Seal the joint between a robot's rear connector plate and its cast base against splashing water and dust. The plate is flat steel, 336 × 174 mm with 12 mm corners. The base has a machined rim of the same outline round an opening of 280 × 118 mm with 14 mm corners, on the same centre.

From that centre (across, up), ten M6 screws pass the joint at (±155, ±77), (±52, ±77) and (±155, 0). The tip of an M6 earth screw comes through the plate at (80, 73), where the rim has a pocket. Twelve M4 threaded holes for the plate's sockets also open onto the joint, at 6, -26, -44, -76, -94 and -126 across and ±65 up; their screws end 1 mm short of the plate's inner face. Water must not get in through these either. The plate comes off whenever a battery is changed. Some grease may reach the joint. 300 a year.

Nitrile rubber suits a joint that may see grease, and a flat seal can be cut straight from sheet.

It follows the plate's outline and the base's opening, which leaves an even 28 mm band on all four sides. The ten screw holes are 6.6 mm, so the M6 screws also hold the gasket in place while the plate is offered up. An eleventh 6.6 mm hole lets the earth screw's tip through, and the rubber closes round it. The twelve M4 holes get no holes in the gasket: the rubber covers them, with 4 mm of it left between each and the opening.

The sheet is 1.5 mm thick. Squeezed to about 1.25 mm, it gives up a sixth of its thickness, which takes up small unevenness in the two faces. A loose flat gasket, with no glue, lets the plate come off again and again.

The model, in FreeCAD:

```python
"""Connector gasket, where it lies on the robot. The origin is on the floor under the swivel axis, with x forward, y across and z up; the brief's centre is at y = 0, z = 109."""

import FreeCAD as App
import Part
from FreeCAD import Vector


def grid(us, vs):
    return [(u, v) for u in us for v in vs]


CLEARANCE = {3: 3.4, 4: 4.5, 5: 5.5, 6: 6.6, 8: 9, 10: 11, 12: 13.5, 16: 17.5}
GASKET = 1.5
BASE_REAR = -450
WINDOW_HALF, WINDOW_SPAN, PANEL_HALF, PANEL_SPAN = 140, (50, 168), 168, (22, 196)  # rear window
PANEL_BACK, PANEL_MIDDLE = BASE_REAR - 4, sum(PANEL_SPAN) / 2
PANEL_SCREWS = grid((-155, -52, 52, 155), (32, 186)) + grid((-155, 155), (PANEL_MIDDLE,))  # M6
PANEL_EARTH_AT = (80, 182)  # M6


def oblong(half, span, r, x0, x1):
    """A plate across x, from x0 to x1, with rounded corners."""
    plate = Part.makeBox(x1 - x0, 2 * half, span[1] - span[0], Vector(x0, -half, span[0]))
    corners = [e for e in plate.Edges if e.BoundBox.YLength < 0.01 and e.BoundBox.ZLength < 0.01]
    return plate.makeFillet(r, corners)


def rod(d, x0, x1, at):
    return Part.makeCylinder(d / 2, x1 - x0, Vector(x0, *at), Vector(1, 0, 0))


front = PANEL_BACK - GASKET
gasket = oblong(PANEL_HALF, PANEL_SPAN, 12, front, PANEL_BACK)
window = oblong(WINDOW_HALF, WINDOW_SPAN, 14, front - 1, PANEL_BACK + 1)
holes = [rod(CLEARANCE[6], front - 1, PANEL_BACK + 1, at) for at in PANEL_SCREWS + [PANEL_EARTH_AT]]

result = gasket.cut([window] + holes)
Part.show(result)
```
